- Keep rain out of the joint between a drone's fuselage and its removable wing.
- The joint's two flat faces stand 2.5 mm apart when the wing is home. The wing's lock leaves 0.4 mm of play outward; the gasket should take it up.
- The gasket stays on the fuselage when the wing comes off.
- Outline of the joint: a wing section of 304 mm chord, 34 mm above and 9 mm below the chord line.
- What passes through, as y aft and z up from the wing's leading edge, which lies 0.8 mm ahead of this outline's nose: joiner tube 19.9 mm at (138, 7.5); pins 8 mm at (43, 8) and (243, 5.6); lock stud 8 mm at (106, 12); plug 30 x 12 mm at (193, 10), whose fixed half stands 1.5 mm out of the fuselage's face.
- One person pushes the wing home by hand.
- 400 a year, outdoors.

The gasket has to seal and also act as a spring, so it is soft closed-cell foam, 3.5 mm thick; open-cell foam, squeezed so little, would soak up the rain and let it through. Closed to 2.5 mm it is squeezed by 1 mm. With the lock's 0.4 mm of play taken up it is still squeezed by 0.6 mm, so it keeps pushing the wing out against the lock and stays tight.

The joiner's hole is 18.9 mm, 1 mm under the tube, so the foam grips it all round. Pins and stud get 0.2 mm of play, because they must slide through without dragging the foam along. The plug gets as much, so that the gasket slips over its fixed half when it is stuck on.

Three windows between the holes take out foam that seals nothing and would only add to the push. The outline ends at about 92% of the chord, where the joint is less than 10 mm high. A flat shape with this many holes is laser-cut from sheet, without a tool, and stuck to the fuselage's face.

CAD program (build123d, mm):

```python
"""Root gasket. Squeezed between the two ribs of a wing root, round the joiner, the pins and the plug."""

from bisect import bisect
from functools import cache
from math import asin, atan2, cos, degrees, hypot, pi, radians, sin, sqrt, tan, tanh
from build123d import *

BODY_WALL = 0.8
WING_WALL = 0.4
BOND = 0.12  # glue line
SEAM = 0.08  # each half shell ends this far from its parting plane
ROUTER_R = 1.6  # left by a 3 mm cutter
HALF_SPAN = 1250
ROOT_X = 121
WING_Y, WING_Z = 397, 283
INCIDENCE = 1.6
WING_THINNING = 0.18  # the section is this much thinner at the tip
WING_EDGE = [(ROOT_X, 0), (330, 21), (520, 43), (710, 70), (860, 98), (1005, 136), (1135, 185), (1196, 220), (1230, 259), (HALF_SPAN, 320)]
WING_TRAIL = (306, 338)
WING_SECTION = [(0, 0, 0), (0.005, 0.016, 0.011), (0.02, 0.034, 0.019), (0.05, 0.056, 0.025), (0.1, 0.080, 0.029), (0.2, 0.105, 0.030), (0.3, 0.114, 0.029),
                (0.4, 0.113, 0.027), (0.5, 0.104, 0.024), (0.6, 0.089, 0.020), (0.7, 0.069, 0.015), (0.8, 0.046, 0.010), (0.9, 0.023, 0.005), (1, 0, 0)]
AILERON = ((567, 66), (1097, 48))  # span station and chord at each end
AILERON_TRAVEL = 20
AILERON_DROOP = (4, 0)  # left, right
AILERON_SERVO = (186, 82)  # along the hinge to the rod, and ahead of the hinge to the servo's shaft
AILERON_HORN = 32
BOOM_X, BOOM_Z = 428, 282
BOOM_Y = (425, 716)
BOOM_D = 28
BLISTER_Y = (BOOM_Y[0] - WING_Y + 0.5, BOOM_Y[1] - WING_Y - 0.6)  # the fairing over the boom, in the wing's frame
ROTOR_CANT = 7
PLAY = 0.2  # in slots, and round what is bonded into a cut hole
COUPLING = 15  # from the boom tube's end
STUB_Z = -27
STUB_HOLE = 7
SPAR = (138, 7.5)
JOINER_D = 19.9
PINS = [(43, 8), (243, 5.6)]
PIN_D = 8
STUD = (106, 12)
ROOT_PLUG = (193, 10)
PLUG_SIZE = (30, 12, 12)
ROOT_GASKET_T, ROOT_WINDOWS = 3.5, [(75, 12, 38, 24), (164, 13, 14, 22), (224, 8, 16, 14)]  # squeezed to 2.5; y, z, length, height
SURFACE_GAP = 1.2
AILERON_WALL = 0.5
TAPE = (16, 0.12)
HORN_T, HORN_ROOT, HORN_EYE = 2, 13, 3.5
SERVO_LID = ((-36, 7), (-18, 32), 1)


def curve(xs, ys):
    """The natural cubic spline through the points, as a function."""
    h = [b - a for a, b in zip(xs, xs[1:])]
    rate = [(b - a) / d for a, b, d in zip(ys, ys[1:], h)]
    lean, load = [0], [0]
    for i in range(1, len(h)):
        pivot = 2 * (h[i - 1] + h[i]) - h[i - 1] * lean[-1]
        load.append((6 * (rate[i] - rate[i - 1]) - h[i - 1] * load[-1]) / pivot)
        lean.append(h[i] / pivot)
    bend = [0]
    for a, b in zip(lean[::-1], load[::-1]):
        bend.insert(0, b - a * bend[0])

    def at(x):
        i = min(max(bisect(xs, x) - 1, 0), len(h) - 1)
        t = x - xs[i]
        return ys[i] + t * (rate[i] - h[i] * (2 * bend[i] + bend[i + 1]) / 6) + t * t * bend[i] / 2 + t ** 3 * (bend[i + 1] - bend[i]) / (6 * h[i])
    return at


def solve(f, low, high):
    """Where f passes zero between low and high."""
    rising = f(low) < 0
    for _ in range(36):
        middle = (low + high) / 2
        low, high = (middle, high) if (f(middle) < 0) == rising else (low, middle)
    return low


def steps(start, end, count):
    return [start + (end - start) * k / count for k in range(count + 1)]


def spline(points, closed=False):
    return Edge.make_spline(points, periodic=closed, parameters=list(range(len(points) + closed)))


def lines(*points):
    return [Edge.make_line(a, b) for a, b in zip(points, points[1:])]


def arcs(points):
    """A chain of arcs through an odd number of points."""
    return [Edge.make_three_point_arc(*points[k:k + 3]) for k in range(0, len(points) - 2, 2)]


def block(x, y, z):
    """A box from its three ranges."""
    return Solid.make_box(x[1] - x[0], y[1] - y[0], z[1] - z[0], Plane((x[0], y[0], z[0])))


def at(origin, z=(0, 0, 1), x=None):
    """A place from its origin, its z axis and its x axis."""
    return Plane(origin, x_dir=x or ((1, 0, 0) if abs(Vector(z).normalized().X) < 0.9 else (0, 1, 0)), z_dir=z).location


def spot(place, *point):
    return (place * Pos(*point)).position


def way(place, *direction):
    return spot(place, *direction) - place.position


class Panel:
    """A flying surface with its control surface; side 1 is the upper skin and -1 the lower."""

    def __init__(self, place, wall, flap_wall, edge, trail, section, thinning, flap, travel, droop, servo, horn):
        self.place, self.wall, self.root, self.tip, self.trail = place, wall, edge[0][0], edge[-1][0], trail
        self.edge = curve([self.sweep(x) for x, _ in edge], [y for _, y in edge])
        self.heights = {side: curve([sqrt(r[0]) for r in section], [r[i] for r in section]) for side, i in ((1, 1), (-1, 2))}
        self.thinning, self.flap, self.flap_wall, self.travel, self.droop, self.servo, self.horn = thinning, flap, flap_wall, travel, droop, servo, horn
        ends = [Vector(x, self.te(x) - chord, self.inside(x, self.te(x) - chord, 1) - BOND) for x, chord in flap]
        middle = (ends[0] + ends[1]) / 2
        aft = Vector(0, 30, self.inside(middle.X, middle.Y + 30, 1) - self.inside(middle.X, middle.Y, 1))
        self.hinge = at(ends[0], (ends[1] - ends[0]).cross(aft), ends[1] - ends[0])  # x along the hinge, z square to the upper skin
        self.hinge_length = (ends[1] - ends[0]).length

    def sweep(self, x):
        return asin(min((x - self.root) / (self.tip - self.root), 1) * 0.999)

    def le(self, x):
        return self.edge(self.sweep(x))

    def te(self, x):
        return self.trail[0] + (self.trail[1] - self.trail[0]) * (x - self.root) / (self.tip - self.root)

    def point(self, x, u, side, outer):
        """The point at share u of the chord on the outside or the inside of a skin."""
        sweep = self.le(x) - self.le(x - 1)
        slant = hypot(1, sweep) - sweep * (x - self.root) / (self.tip - self.root)
        le, te = (self.le(x), self.te(x)) if outer else (self.le(x) + 0.8 * self.wall * slant, self.te(x) - self.wall)  # the sheet thins round the nose
        thin = 0.15 + 0.85 * tanh((self.sweep(self.tip) - self.sweep(x)) * sqrt((self.tip - self.root) / 12))  # the tip rounds off
        thin *= 1 - self.thinning * (x - self.root) / (self.tip - self.root)
        nose = tanh(sqrt(u) / 0.12)
        skin = (self.wall + 0.1) * nose ** 2 if outer else 0.4 * nose - 0.3
        return Vector(x, le + u * (te - le), side * (SEAM + (self.te(x) - self.le(x)) * thin * self.heights[side](sqrt(u)) + skin))

    def inside(self, x, y, side):
        le, te = (self.point(x, u, side, False).Y for u in (0, 1))
        return self.point(x, min(max((y - le) / (te - le), 0), 1), side, False).Z

    def loft(self, side, outer):
        """A skin's outer body, or the room inside it, which runs on past the root and the parting."""
        wires = []
        for share in steps(1, 0, 24):
            out = cos(pi / 2 * (0.03 + share * (0.42 + 0.55 * share))) / cos(pi / 2 * 0.03)  # closer together toward the tip
            station = self.root + (self.tip - self.root) * out - (0 if outer else 4 * (1 - out))
            x = station - (0 if outer else 0.6 * self.wall * out)
            points = [Vector(x, p.Y, p.Z) for p in (self.point(station, 1 - cos(a), side, outer) for a in steps(0, pi / 2, 16))]
            if outer:
                foot = [Vector(x, points[-1].Y, points[0].Z)]
            else:
                foot = [Vector(x, points[k].Y + lean, -3 * side) for k, lean in ((-1, 0.4), (0, -0.4))]
            wires.append(Wire([spline(points), *lines(points[-1], *foot, points[0])]))
        return Solid.make_loft(wires)


WING = Panel(Pos(0, WING_Y, WING_Z) * Rot(-INCIDENCE, 0, 0), WING_WALL, AILERON_WALL, WING_EDGE, WING_TRAIL, WING_SECTION, WING_THINNING, AILERON, AILERON_TRAVEL, AILERON_DROOP, AILERON_SERVO, AILERON_HORN)


def root_point(turn):
    """A point on the inside of the root fairing's mouth: turn is 0 at the leading edge and pi at the trailing edge."""
    u, side = (1 - cos(turn)) / 2, 1 if sin(turn) > 0 else -1
    chord = WING_TRAIL[0] - 2 * BODY_WALL
    high = (chord * WING.heights[side](sqrt(u)) - 0.35 * tanh(sqrt(u) / 0.12) + 1.5 * u ** 4) * tanh(sqrt(1 - u) / 0.08)
    return spot(WING.place, ROOT_X, BODY_WALL + u * chord, side * high)


def boom_blister(side, radius, past=3):
    """The fairing over the boom tube, in the wing's frame: round on top, with drafted flanks."""
    lean = radians(4)
    edge = Vector(radius * cos(lean), 0, side * radius * sin(lean))
    foot = edge + Vector(16 * tan(lean), 0, -side * 16)
    other = [Vector(-p.X, 0, p.Z) for p in (foot, edge)]
    section = Face(Wire([Edge.make_three_point_arc(other[1], (0, 0, side * radius), edge), *lines(edge, foot, *other)]))
    solid = Solid.extrude(section, (0, BOOM_Y[1] - BOOM_Y[0] + 2 * past, 0))
    return solid.moved(WING.place.inverse() * Pos(BOOM_X, BOOM_Y[0] - past, BOOM_Z))


def half_space(side, start):
    return block((-2000, 2000), (-500, 2000), sorted((side * start, side * 200)))


@cache
def panel_room(panel, side):
    """The inside of a skin, running past every rim."""
    with BuildPart() as room:
        add(panel.loft(side, False))
        if panel is WING:
            add(boom_blister(side, BOOM_D / 2 + BOND) & half_space(side, -2.5))
    return room.part


@cache
def panel_skin(panel, side):
    with BuildPart() as skin:
        add(panel.loft(side, True))
        if panel is WING:
            add(boom_blister(side, BOOM_D / 2 + BOND + WING_WALL) & block((0, HALF_SPAN), BLISTER_Y, sorted((side * SEAM, side * 50))))
        add(panel_room(panel, side), mode=Mode.SUBTRACT)
    return skin.part


def outline(*runs):
    """A face from runs of points. A run of three or more is a chain of arcs, and straight lines join the runs."""
    edges = []
    for run, following in zip(runs, runs[1:] + runs[:1]):
        run = [Vector(*p) for p in run]
        edges += arcs(run) if len(run) > 2 else lines(*run)
        if (run[-1] - Vector(*following[0])).length > 1e-6:
            edges += lines(run[-1], Vector(*following[0]))
    return Face(Wire(edges))


def mean(span):
    return (span[0] + span[1]) / 2


def extent(span):
    return abs(span[1] - span[0])


ARMS = [at((side * BOOM_X, y + end * COUPLING, BOOM_Z), (0, end, 0), (-end * cos(radians(ROTOR_CANT)), 0, end * side * sin(radians(ROTOR_CANT))))
        for side in (1, -1) for y, end in zip(BOOM_Y, (-1, 1))]


def root_holes():
    """What passes both ribs of a wing root."""
    with Locations(*PINS, STUD):
        Circle((PIN_D + PLAY) / 2, mode=Mode.SUBTRACT)
    with Locations(ROOT_PLUG):
        Rectangle(PLUG_SIZE[0] + PLAY, PLUG_SIZE[1] + PLAY, mode=Mode.SUBTRACT)


def root_windows():
    for y, z, *size in ROOT_WINDOWS:
        with Locations((y, z)):
            RectangleRounded(*size, 5, mode=Mode.SUBTRACT)


def mouth_outline(inset, share):
    """The inside of the root fairing's mouth in the wing's frame, for that share of the way round to its trailing edge."""
    def side(sign):
        turns = [sign * pi * share * step ** 1.35 for step in steps(0, 1, 14)]
        points = [spot(WING.place.inverse(), *root_point(turn)) for turn in turns]
        return [(p.Y + inset, p.Z - sign * inset * (k > 0)) for k, p in enumerate(points)]
    return outline(side(1)[::-1], side(-1))


def surface_corners(panel, inset):
    """A control surface in plan, in the panel's frame: its two ends on the hinge, then on the trailing edge."""
    start, span = panel.hinge.position, way(panel.hinge, 1, 0, 0)
    ends = (panel.flap[0][0] + inset, panel.flap[1][0] - inset)
    return [start + span * ((x - start.X) / span.X) for x in ends] + [Vector(x, panel.te(x), SEAM + panel.wall) for x in ends[::-1]]


def surface_cut(panel):
    """What is routed out of both skins for the control surface."""
    corners = [(p.X, p.Y + shift) for p, shift in zip(surface_corners(panel, 0), (-0.3, -0.3, 8, 8))]
    with BuildSketch(mode=Mode.PRIVATE) as cut:
        Polygon(*corners, align=None)
        fillet(cut.vertices(), ROUTER_R)
    return cut.sketch


def lid_opening(link, grow=0.5):
    """The servo's opening in plan."""
    xs, ys, _ = SERVO_LID
    middle, span = spot(link.seat, mean(xs), mean(ys), 0), way(link.seat, 1, 0, 0)
    with BuildSketch(mode=Mode.PRIVATE) as opening:
        with Locations((middle.X, middle.Y)):
            RectangleRounded(extent(xs) + 2 * grow, extent(ys) + 2 * grow, 3.5, rotation=degrees(atan2(span.Y, span.X)))
    return opening.sketch


STUB_SEAT = Pos(0, -BOOM_D / 2, STUB_Z) * Rot(90, 0, 0)  # in an arm's frame


def stub_holes():
    """Round the heads of the stubs' screws, in plan."""
    with BuildSketch(mode=Mode.PRIVATE) as holes:
        with Locations(*[(p.X, p.Y) for arm in ARMS[:2] for p in [spot(WING.place.inverse() * arm * STUB_SEAT, 0, 0, WING_WALL)]]):
            Circle(STUB_HOLE / 2)
    return holes.sketch


@cache
def skin(link, side):
    cuts = [surface_cut(link.panel)] + [lid_opening(link)] * (side < 0) + [stub_holes()] * (side < 0 and link.panel is WING)
    with BuildPart() as shell:
        add(panel_skin(link.panel, side))
        for cut in cuts:
            extrude(cut, amount=60, both=True, mode=Mode.SUBTRACT)
    return shell.part


def surface_planes(link):
    """The faces of a surface's shell, with their normals outward: nose, underside and both ends."""
    panel, into = link.panel, link.panel.hinge.inverse()
    corners = surface_corners(panel, SURFACE_GAP)
    middle = (corners[0] + corners[1]) / 2
    deepest = spot(into, middle.X, middle.Y, panel.inside(middle.X, middle.Y, -1) - panel.wall)
    outer, inner = (Vector(p.X, p.Y, -TAPE[1]) for p in (spot(into, *corner) for corner in corners[2:]))
    planes = [Plane((0, 1, -TAPE[1]), z_dir=(0, -cos(radians(link.lean)), -sin(radians(link.lean)))), Plane(inner, z_dir=(outer - inner).cross(deepest - inner))]
    return planes + [Plane(spot(into, *corner), z_dir=way(into, end, 0, -tan(radians(4)))) for corner, end in zip(corners, (-1, 1))]


def underside(link, y):
    """How deep the surface's underside lies at its horn."""
    plane = surface_planes(link)[1]
    return plane.origin.Z - ((link.panel.servo[0] - plane.origin.X) * plane.z_dir.X + (y - plane.origin.Y) * plane.z_dir.Y) / plane.z_dir.Z


def horn_root(link):
    """The horn starts behind the shell's rounded nose."""
    start = round(solve(lambda y: y - 1 + underside(link, y) * tan(radians(link.lean)), 0, 40)) + 4
    return start, start + HORN_ROOT


def horn(link):
    start, end = horn_root(link)
    eye = link.eye(link.tilt)
    with BuildPart() as lever:
        with BuildSketch(Plane.YZ):
            foot = [(y, underside(link, y) - 0.3) for y in (start, end)]
            Polygon((start, 0), foot[0], *[(eye.Y + HORN_EYE * cos(radians(a)), eye.Z + HORN_EYE * sin(radians(a))) for a in (150, -40)], foot[1], (end, 0), align=None)
            with Locations((eye.Y, eye.Z)):
                Circle(HORN_EYE)
                Circle(2 / 2, mode=Mode.SUBTRACT)  # M2
        extrude(amount=HORN_T / 2, both=True)
    return lever.part


with BuildPart() as gasket:
    with BuildSketch(Plane.YZ):
        add(mouth_outline(0.2, 0.82))
        root_holes()
        with Locations(SPAR):
            Circle((JOINER_D - 1) / 2, mode=Mode.SUBTRACT)
        root_windows()
    extrude(amount=ROOT_GASKET_T / 2, both=True)

result = gasket.part
```
